- Keeps a roller conveyor in its place beside a robot cell, and takes the conveyor's leads off the floor.
- Datum: outer face of the cell's end tube, and the floor.
- In the frame it passes an 80 mm tube and ends just inside the next cross tube, whose near wall lies 195 to 199 mm behind the datum. Both have 30.4 mm holes with their axis 62 mm above the floor.
- At the conveyor it meets a flat plate, 188 to 248 mm above the floor, on an upright line 187 mm in front of the datum.
- Leads inside: one of 8 mm, two of 4.5 mm, one of 4 mm. The largest may not bend tighter than 40 mm.
- Load: 500 N in any level direction at the plate's screws, 218 mm above the floor and 247 mm in front of the datum.
- Indoors. 40 a year.

One piece has to be both strut and conduit, so it is a round S235 tube with a single right-angle bend. The holes give 30 mm outside. A 3 mm wall leaves a 24 mm bore, enough for the four leads with room to pull them.

The worst push is sideways. At the end tube it gives 500 x 247 = 123.5 N m of bending and 500 x 156 = 78 N m of twist. With a section modulus of 1,565 mm³ that is 79 MPa and 25 MPa, or 90 combined, well under 235.

The bend has a 60 mm centreline radius, twice the diameter, which a draw bender makes in this wall and which is kind to the 8 mm cable. The level leg reaches 2 mm past the cross tube's wall, so it can be welded at both tubes. The upright leg ends at 262 mm, 14 mm above the plate, so the leads leave clear of the weld.

The part in CadQuery (millimetres):

```python
"""Conveyor tie. z = 0 is the floor; the end tube's outer face lies at x = -790, and the conveyor beyond it toward -x."""

import cadquery as cq

TUBE = 80
TUBE_WALL = 4
STOP_X = -555
TIE_D = 30
TIE_WALL = 3
TIE_BEND = 60
TIE_X = -977
TIE_Y = -26
TIE_Z = 62
TIE_TOP = 262
TIE_END = STOP_X - (TUBE / 2 - TUBE_WALL - 2)

path = (
    cq.Workplane("XZ", origin=(0, TIE_Y, 0))
    .moveTo(TIE_END, TIE_Z)
    .lineTo(TIE_X + TIE_BEND, TIE_Z)
    .tangentArcPoint((TIE_X, TIE_Z + TIE_BEND), relative=False)
    .lineTo(TIE_X, TIE_TOP)
)

tie = (
    cq.Workplane("YZ", origin=(TIE_END, TIE_Y, TIE_Z))
    .circle(TIE_D / 2)
    .circle(TIE_D / 2 - TIE_WALL)
    .sweep(path)
)

result = tie
```
